Five breakers in a distribution box share one 240 V line; you have the conductor that joins them, rated 30 A at no more than 3.5 A/mm².

From the lower left corner of the box's front, x right and z up, the M5 studs stand 9.525 mm left of x 26.5, 67.5, 191.5, 232.5 and 313. The first four are at z 56.4, the last at z 51.9. All seats lie in one plane, and 10 mm washers clamp the joint.

The other line's studs are 19.05 mm right of each of these, at the same heights. Its conductor lies in the same plane: a strip at z 34 to 42 under all the studs, with 11 mm wide branches up to z 61.9. Midway between the poles, insulating barriers rise to z 64.8. The earthed case begins at z 81.9.

Keep 4 mm between the lines and to the case. Indoors, up to 40 °C; 2,000 a year.

All seats share a plane, so the part can be a flat comb with no bends. Copper sheet 1.5 mm thick is laser-cut, brushed and tinned; the tin keeps the bolted joints from oxidising.

The spine is 8 mm wide: 12 mm² for 30 A, or 2.5 A/mm². It runs at z 67 to 75. That is 2.2 mm above the barriers, 5.1 mm above the other line's branches and 6.9 mm below the case.

Fingers drop from it to the studs. They are 11 mm wide, so the 10 mm washers bear fully. Beside the other line's branches they leave 19.05 - 11 = 8 mm. The tightest place is the last finger, which ends at z 46.4, 4.4 mm above the other strip.

Holes are 6.2 mm on M5 studs, so five breakers with small position errors still accept one rigid piece. The other line's conductor has the same holes, and each can shift (6.2 - 5) / 2 = 0.6 mm on its studs. Left to chance, the 4.4 mm could shrink to 4.4 - 2 x 0.6 = 3.2 mm, less than the 4 mm needed. So this conductor must be pushed up against its studs before its nuts are tightened: the gap then stays at 4.4 mm even if the other one sits as high as it can, and 6.3 mm remain to the case. Corners are rounded to 2 mm.

The part in OpenSCAD (millimetres):

```openscad
// Upper busbar, drawn flat: its y is the box's z, and its thickness runs towards the box's front.

$fn = 96;

M5_LOOSE = 6.2;
OUTPUTS = [for (x = [26.5, 67.5, 191.5, 232.5]) [x, 45.5]];
BYPASS = [313, 41];
POLE = 19.05;
FIX_PITCH = 42.2;
FIX_UP = 15;
POLES = [-POLE / 2, POLE / 2];
BREAKER_MID = FIX_UP - FIX_PITCH / 2;
UPPER = BREAKER_MID + 17;
BAR_T = 1.5;
BAR_W = 8;
BAR_FINGER = 11;
BAR_R = 2;
BAR_Z = [71, 38];  // spines of lines 1 and 2

line = 0;

studs = [for (p = concat(OUTPUTS, [BYPASS])) [p[0] + POLES[line], p[1] + UPPER]];
spine = BAR_Z[line];
half = BAR_FINGER / 2;

// A rectangle between two corners.
module span(x0, y0, x1, y1) {
    translate([min(x0, x1), min(y0, y1)])
        square([abs(x1 - x0), abs(y1 - y0)]);
}

module outline() {
    span(studs[0][0] - half, spine - BAR_W / 2,
         studs[len(studs) - 1][0] + half, spine + BAR_W / 2);
    for (p = studs)
        span(p[0] - half, spine, p[0] + half, p[1] + (p[1] > spine ? half : -half));
}

module bar() {
    linear_extrude(height = BAR_T)
        difference() {
            // Round the inner and outer corners alike.
            offset(r = BAR_R)
                offset(r = -2 * BAR_R)
                    offset(delta = BAR_R)
                        outline();
            for (p = studs)
                translate(p)
                    circle(d = M5_LOOSE);
        }
}

bar();
```
